At the end of each gear train in a robot's forearm, one gear turns a wrist shaft; there are two per robot, 600 a year. Take the outer face of the shaft's last bearing as datum. The bearing's inner ring is 20 mm bore and 27 mm outside, and a circlip in front of it leaves only a 32.7 mm circle free for the first 2 mm. The shaft is 16 mm in diameter with a 5 x 5 x 16 mm key, ends at 20 mm, and has an M6 thread in its end. The neighbouring idler has 62 teeth of module 2, 20° pressure angle, lies 102 mm away, and its faces stand at 7 and 25 mm. Peak torque is 21 N m, speed up to 3,055 rpm, in grease.

The tooth count follows from the centre distance: 102 − 62 = 40. The face matches the idler, 18 mm wide from 7 to 25 mm. At the teeth 21 N m is only 525 N, but the drive reverses constantly, so flank wear decides the material: 16MnCr5, hobbed and case-hardened, ground in the bore, with the flanks honed outside.

A short hub bridges the 7 mm to the bearing. Its first millimetre is 26 mm across, so it presses on the inner ring alone. The rest is 30 mm and passes inside the circlip's lugs with about 1.3 mm to spare.

The key carries 21 / 0.008 = 2,600 N over roughly 2 x 11 mm, about 120 MPa. The bore runs 5 mm past the shaft's end, so a cap can enter it and clamp the gear against the bearing.

CAD program (CadQuery, mm):

```python
"""Wrist wheel. The bearing's outer face, the datum, lies at z = 39, and the shaft's end points to +z."""

import math
import cadquery as cq


def polar(radius, angle):
    return radius * math.cos(math.radians(angle)), radius * math.sin(math.radians(angle))


MODULE = 2
WHEEL_TEETH = 40
SHAFT_BEARINGS = (5, 27)
PRESSURE_ANGLE, THINNING = math.radians(20), 0.03  # honing thins each tooth by this share of the module


def flank(module, teeth):
    """(radius, half the tooth's angle) from the root to the tip."""
    pitch, involute = module * teeth / 2, lambda a: math.tan(a) - a
    base, root = pitch * math.cos(PRESSURE_ANGLE), pitch - 1.25 * module
    tip = pitch + module
    half = lambda r: math.degrees((math.pi / 2 - THINNING) / teeth + involute(PRESSURE_ANGLE) - involute(math.acos(base / r)))
    return [(root, half(base)), *((r, half(r)) for r in (base + (tip - base) * f for f in (0, 0.15, 0.4, 0.7, 1)))]


def gear_outline(plane, module, teeth):
    """Involute teeth, the first centred on x."""
    side = flank(module, teeth)
    root, tip = side[0][0], side[-1][0]
    outline = plane.moveTo(*polar(root, -side[0][1]))
    for k in range(teeth):
        angle = 360 * k / teeth
        rising, falling = ([polar(r, angle + way * a) for r, a in side] for way in (-1, 1))
        outline = (
            outline.lineTo(*rising[1])
            .spline(rising[2:], includeCurrent=True)
            .threePointArc(polar(tip, angle), falling[-1])
            .spline(falling[-2:0:-1], includeCurrent=True)
            .lineTo(*falling[0])
            .threePointArc(polar(root, angle + 180 / teeth), polar(root, angle + 360 / teeth - side[0][1]))
        )
    return outline.close()


BEARING_WIDE = 12
SHAFT_END = SHAFT_BEARINGS[1] + BEARING_WIDE
SHOULDER_END, HUB_END, WHEEL_END = 40, 46, 64
SHOULDER, HUB, BORE = 26, 30, 16  # diameters
KEYWAY_WIDTH, KEYWAY_REACH = 5, 10.3  # the reach is from the axis

shoulder = (
    cq.Workplane("XY", origin=(0, 0, SHAFT_END))
    .circle(SHOULDER / 2)
    .extrude(SHOULDER_END - SHAFT_END)
    .faces("<Z")
    .edges()
    .chamfer(0.4)
)
hub = (
    cq.Workplane("XY", origin=(0, 0, SHOULDER_END))
    .circle(HUB / 2)
    .extrude(HUB_END - SHOULDER_END)
    .faces("<Z")
    .edges()
    .chamfer(0.5)
)
keyway = cq.Workplane("XY", origin=(0, 0, SHAFT_END)).box(
    KEYWAY_REACH, KEYWAY_WIDTH, WHEEL_END - SHAFT_END, centered=(False, True, False)
)

result = (
    gear_outline(cq.Workplane("XY", origin=(0, 0, HUB_END)), MODULE, WHEEL_TEETH)
    .extrude(WHEEL_END - HUB_END)
    .union(hub)
    .union(shoulder)
    .faces(">Z")
    .workplane(origin=(0, 0, WHEEL_END))
    .hole(BORE)
    .edges(cq.selectors.RadiusNthSelector(0))
    .chamfer(0.5)
    .cut(keyway)
)
```
